- Front half of a 60 mm ball that houses a toy robot's battery. 20,000 a year.
- Datum: ball centre; seam at z = 0, front pole at z = 30.
- Rear half: four rebates at 45° to x and y, outer radius 29.0, 1.7 deep, 25° long, open inward.
- Four 2 mm screws from the rear at x ±14, y ±21 reach z = 7.2. Cradle ears fill z = 0 to 1.2 there.
- Four socket cups on ±x and ±y, shared with the rear half, mouths 29 from centre: rim radius 9.4; flange radius 10.5, 2.3 to 3.5 behind the mouth, flats at z ±9.7; body radius 9. Each sees 30 N pull and 0.28 N m bending.
- Slide switch: plate at z = 22.2, 2 mm screws at x ±9.5. Its 6.8 mm knob moves ±1.5 along x, top at z = 30.05; flange face z = 26.1.
- Battery cradle: 28.9 × 36.4, up to z = 13.6.
- Indoor use; falls of 0.75 m.

The shell has to close on four cups, carry a switch and survive falls, so I mould it in ABS with a 2 mm wall.

Four tongues, 24° long and 1.5 high, enter the rear half's rebates with 0.05 mm of radial play. The cups' grooves are wedge-shaped, and their flats lie at 9.68 mm, so closing the ball pinches each flange by 0.02 mm and the cup can't turn.

The screw bosses start at z = 1.2, on the cradle's ears, which clamps the cradle too. Each gives 6 mm of thread, and a rib about 1.9 mm wide ties it to the wall.

The knob needs 6.8 + 3 = 9.8 mm, so its slot is 10.2 × 7.2 mm with edges rounded by 0.4. Two more bosses hold the switch.

The rim steps back 0.2 mm, so that a small mismatch at the seam reads as a shadow line. The shell is laid turned by 45°, which puts the gate between two cup seats.

The model, in CadQuery:

```python
"""Battery front shell."""

from math import atan2, degrees, radians, sqrt, tan
import cadquery as cq

BALL_R = 30
WALL = 2
BALL_FACE = 29
DRAFT, MOULD_TURN = 0.75, -45
FIT = 0.05  # play a side between mouldings that locate each other
PINCH = 0.02  # interference of mouldings that must not knock; their steel is tuned at try-out
RIM_R = 9.4
CUP_R = 9
FLANGE_R, FLANGE_FLAT, FLANGE_TOP, FLANGE_FOOT, SADDLE_DEPTH = 10.5, 9.7, 2.3, 3.5, 4.6
FLANGE_SEAT_R = FLANGE_R + 0.1
DIAGONALS = (45, 135, 225, 315)
PILOT_D = 1.6
BOSS_D = 4.6
STEP_H, STEP_ARC = 1.5, 24  # tongues of the step joint with the rear half: height, and length in degrees
SHELL_SCREWS = [(x, y) for x in (-14, 14) for y in (-21, 21)]
EAR_T = 1.2
SHADOW_GAP = 0.2
LINE_W, LINE_FROM, LINE_TO = 0.5, 17, 70  # grooves on the meridians, in degrees from the pole
SLOT_L = 10.2
SLOT_W = 7.2
SLOT_BLEND = 0.4
KNOB_SEAT = 26.2
SWITCH_SEAT = 22.2
SWITCH_HOLES = 19


def rise(radius, r):
    """Height of a sphere at the distance r from its axis."""
    return sqrt(radius**2 - r**2)


def lean(height):
    """What the draft takes off a wall of that height."""
    return abs(height) * tan(radians(DRAFT))


def revolved(*points, arc=360):
    """A closed section in the XZ plane, revolved about Z. A point with a third value is reached by an arc of that radius, clockwise if positive."""
    section = cq.Workplane("XZ").moveTo(*points[0])
    for point in points[1:]:
        section = section.radiusArc(point[:2], point[2]) if len(point) == 3 else section.lineTo(*point)
    return section.close().revolve(arc, (0, 0), (0, 1))


def post(d, root, tip, lead_in=0):
    """A drafted round post or core pin, d across at its tip, with a chamfer of lead_in flaring out at its root."""
    r, way = d / 2 + lean(tip - root), 1 if tip > root else -1
    foot = [(r + lead_in, root), (r, root + way * lead_in)] if lead_in else [(r, root)]
    return revolved((0, root), *foot, (d / 2, tip), (0, tip))


def pilot(mouth, floor):
    """The cored hole for a thread-forming screw."""
    return post(PILOT_D - lean(floor - mouth), mouth, floor, lead_in=0.3)


def web(x0, x1, width, root, tip):
    """A drafted rib along X, that wide at its root."""
    return (
        cq.Workplane("XY", origin=((x0 + x1) / 2, 0, root))
        .rect(x1 - x0, width)
        .extrude(tip - root, taper=DRAFT)
    )


def turned(piece, *angles):
    """Copies of a piece, turned about Z by the angles."""
    copies = [piece.rotate((0, 0, 0), (0, 0, 1), angle) for angle in angles]
    body = copies[0]
    for copy in copies[1:]:
        body = body.union(copy)
    return body


def cup_seats(face):
    """The four keyed grooves on a shell's seam. They wedge a cup's flange, and the two shells pinch its flats as they are drawn shut."""
    top, foot = FLANGE_TOP + PINCH / 2, FLANGE_FOOT - PINCH / 2
    seat = revolved(
        (0, 2), (RIM_R, 2), (RIM_R, -top + 0.03), (FLANGE_SEAT_R, -top - 0.035), (FLANGE_SEAT_R, -foot + 0.035),
        (CUP_R + FIT, -foot - 0.05), (CUP_R + FIT, -SADDLE_DEPTH - 1), (0, -SADDLE_DEPTH - 1),
    ).intersect(cq.Workplane("XY").box(30, 2 * (FLANGE_FLAT - PINCH), 30))
    seat = seat.translate((0, 0, face)).rotate((0, 0, 0), (1, 0, 0), 90)
    return turned(seat, 0, 90, 180, 270)


def saddles(radius, face):
    """The four pads inside a half shell into which the cups' grooves are cut."""
    middle = radius - WALL / 2
    side = 2 * (face - SADDLE_DEPTH)
    core = cq.Workplane("XY").rect(side, side).extrude(radius, taper=DRAFT)
    return revolved((0, 0), (0, middle), (middle, 0, middle)).cut(core)


def step_joint(radius, top, span):
    """One segment of a seam's tongue, centred on X."""
    inner, outer = radius - WALL, radius - WALL / 2 - FIT
    segment = revolved((inner, 0), (outer, 0), (outer, top + 0.3), (outer - 0.15, top), (inner, top), arc=span)
    return segment.rotate((0, 0, 0), (0, 0, 1), -span / 2)


def battery_half(bosses):
    """What the front and rear shells share: wall, cup seats, shadow gap and the grooves on the four meridians."""
    inner = BALL_R - WALL
    middle = inner + WALL / 2
    groove = (
        cq.Workplane("XY")
        .polyline([(BALL_R - LINE_W / 2, 0), (BALL_R + LINE_W / 2, -LINE_W), (BALL_R + LINE_W / 2, LINE_W)])
        .close()
        .revolve(LINE_TO - LINE_FROM, (0, 0), (0, -1))
        .rotate((0, 0, 0), (0, 1, 0), LINE_TO - 90)
    )
    wall = revolved(
        (BALL_R - SHADOW_GAP, 0), (rise(BALL_R, SHADOW_GAP), SHADOW_GAP), (0, BALL_R, -BALL_R), (0, inner), (inner, 0, inner)
    )
    return (
        bosses.intersect(revolved((0, 0), (0, middle), (middle, 0, middle)))
        .union(wall)
        .union(saddles(BALL_R, BALL_FACE))
        .cut(cup_seats(BALL_FACE))
        .cut(turned(groove, 0, 90, 180, 270))
    )


def knob_slot():
    return (
        cq.Workplane("XY", origin=(0, 0, BALL_R + 1))
        .slot2D(SLOT_L + 0.1, SLOT_W + 0.1)
        .extrude(KNOB_SEAT - BALL_R - 1, taper=DRAFT)
    )


bosses = cq.Workplane("XY", origin=(0, 0, KNOB_SEAT)).slot2D(SLOT_L + 2.4, SLOT_W + 2.4).extrude(4)
ear = post(BOSS_D - 0.4, BALL_R, EAR_T).union(web(0, 5, 2.6, BALL_R, EAR_T))
for x, y in SHELL_SCREWS:
    bosses = bosses.union(ear.rotate((0, 0, 0), (0, 0, 1), degrees(atan2(y, x))).translate((x, y, 0)))
for x in (-SWITCH_HOLES / 2, SWITCH_HOLES / 2):
    bosses = bosses.union(post(BOSS_D - 0.4, BALL_R, SWITCH_SEAT).translate((x, 0, 0)))

shell = battery_half(bosses).union(turned(step_joint(BALL_R, -STEP_H, STEP_ARC), *DIAGONALS))
for x, y in SHELL_SCREWS:
    shell = shell.cut(pilot(EAR_T, 11.5).translate((x, y, 0)))
for x in (-SWITCH_HOLES / 2, SWITCH_HOLES / 2):
    shell = shell.cut(pilot(SWITCH_SEAT, SWITCH_SEAT + 5.05).translate((x, 0, 0)))
shell = shell.cut(knob_slot())
shell = shell.edges().filter(lambda edge: edge.BoundingBox().zmin > BALL_R - 1).fillet(SLOT_BLEND)

# A piece that seats the four cups lies with these on the diagonals, so that it is gated between two of them.
result = shell.rotate((0, 0, 0), (0, 0, 1), MOULD_TURN)
```
